- Holds a squeegee on its arm, slides along it, and lets the operator level the edge by 2 degrees each way.
- Datum: the centre line of the arm, which is 15 mm wide and 25 mm high.
- Squeegee edge: 63.5 mm below the datum. Its middle should stay where it is while it is levelled.
- Squeegee holder: a 10 mm plate, flat against this part 7.55 mm beside the datum. Its M4 holes lie 10 mm to each side along the arm, 18 mm above and 16.8 mm below the datum.
- Load at the edge: 120 N up, 130 N across the arm.
- Solvent is wiped over it daily. One in each of 100 machines a year.

Levelling must turn about the squeegee's edge, or each correction also shifts the blade. So the channel's floor is a crown of 51 mm radius, centred on the edge 63.5 mm below. The crown bears under the arm, and two M5 knobs 40 mm apart press on the arm's top and tilt the rider. An M4 screw from the front end locks one knob.

At 56 mm long, 2 degrees lifts an end by 0.98 mm. The roof stands 1.03 mm above the arm.

The channel is 15.1 mm wide and open at one side, where the holder closes it. Drag makes 130 x 63.5 = 8.3 N m about the arm, a couple of about 330 N over its height, and the 6 mm back wall and the holder take it.

The crowned channel calls for milling, from a 6061 block. The outer long edges get 4 mm chamfers for the hand.

The model, in build123d:

```python
"""Squeegee rider. The squeegee's rider rocks on a crown under the arm, curved about the squeegee's edge; its two knobs level it and lock each other."""

from math import cos, radians, tan
from build123d import *

RIGHT = (1, 0, 0)
LEFT = (-1, 0, 0)
BACK = (0, 1, 0)
DOWN = (0, 0, -1)
ON_END = (Align.CENTER, Align.CENTER, Align.MIN)
CUT = Mode.SUBTRACT


def pair(half, centre=0):
    return (centre - half, centre + half)


def row(count, pitch, centre=0):
    return [centre + (i - (count - 1) / 2) * pitch for i in range(count)]


def grid(xs, ys, zs):
    """Every point of the given coordinates; each is a number or several."""
    xs, ys, zs = ([v] if isinstance(v, (int, float)) else v for v in (xs, ys, zs))
    return [(x, y, z) for x in xs for y in ys for z in zs]


def shifted(points, way, distance):
    return [tuple(p + w * distance for p, w in zip(point, way)) for point in points]


PITCH = {3: 0.5, 4: 0.7, 5: 0.8, 6: 1, 8: 1.25, 10: 1.5}
DRILL_POINT = 0.3  # height of a 118 degree point over its diameter
BLADE_ARM_W = 15
BLADE_ARM_H = 25
RIDER_L = 56
RIDER_X = (-13.5, BLADE_ARM_W / 2 + 0.05)
RIDER_Z = (-21, 23.5)
RIDER_KNOB_Y = 20
RIDER_SCREWS = grid(RIDER_X[1], pair(10), (-16.8, 18))
LEVEL, LEVEL_SCREW = 2, (0, -RIDER_L / 2, 18.5)  # degrees that the squeegee's two knobs tilt it each way; the screw that locks the front one
SQUEEGEE_TIP = -63.5


def facing(point, out, across=None):
    """The place at a point, with its z axis pointing out."""
    across = across or (BACK if abs(out[0]) > 0.9 else RIGHT)
    return Plane(origin=point, x_dir=across, z_dir=out).location


def block(xs, ys, zs, mode=Mode.ADD):
    with Locations((min(xs), min(ys), min(zs))):
        Box(abs(xs[1] - xs[0]), abs(ys[1] - ys[0]), abs(zs[1] - zs[0]), align=Align.MIN, mode=mode)


def outline(corners, mode=Mode.ADD):
    """A polygon of a sketch, taken anticlockwise."""
    area = sum(a[0] * b[1] - b[0] * a[1] for a, b in zip(corners, [*corners[1:], corners[0]]))
    Polygon(*(corners if area > 0 else corners[::-1]), align=None, mode=mode)


def symmetric(half):
    """The corners of a polygon, from those of its right half."""
    return [*half, *[(-u, v) for u, v in reversed(half) if u]]


def rods(points, way, d, length, mode=Mode.ADD):
    with Locations(*[facing(point, way) for point in points]):
        Cylinder(d / 2, length, align=ON_END, mode=mode)


def cones(points, way, d, d_end, length):
    with Locations(*[facing(point, way) for point in points]):
        Cone(d / 2, d_end / 2, length, align=ON_END, mode=CUT)


def drill(points, way, d, depth, blind=False):
    rods(points, way, d, depth, CUT)
    if blind:
        cones(shifted(points, way, depth), way, d, 0, d * DRILL_POINT)


def tap(points, way, d, depth, blind=False):
    drill(points, way, d, depth)
    if blind:
        drill(points, way, round(d - PITCH[d], 1), depth + 3 * PITCH[d], blind=True)


levels = True

half, crown = BLADE_ARM_H / 2, -SQUEEGEE_TIP - BLADE_ARM_H / 2
with BuildPart() as rider:
    block(RIDER_X, pair(RIDER_L / 2), RIDER_Z)
    chamfer(rider.edges().filter_by(Axis.Y).group_by(Axis.X)[0], 4)
    if levels:
        slope, roof = radians(2 * LEVEL), round(half + RIDER_L / 2 * tan(radians(LEVEL)) + 0.05, 2)
        apex = SQUEEGEE_TIP + crown / cos(slope)
        with BuildSketch(Plane.YZ) as channel:
            outline(symmetric([(0, apex), (RIDER_L, apex - RIDER_L * tan(slope)), (RIDER_L, roof)]))
            fillet(channel.vertices().filter_by(lambda v: abs(v.X) < 1), crown)
        extrude(amount=RIDER_X[1], both=True, mode=CUT)
        tap([LEVEL_SCREW], BACK, 4, RIDER_L / 2 - RIDER_KNOB_Y + 1, blind=True)
    else:
        block(pair(RIDER_X[1]), pair(RIDER_L / 2), (-half, half + 0.1), CUT)
    tap(grid(0, row(3, RIDER_KNOB_Y), RIDER_Z[1]), DOWN, 5, RIDER_Z[1])
    tap(RIDER_SCREWS, LEFT, 4, 8, blind=True)

result = rider.part
```
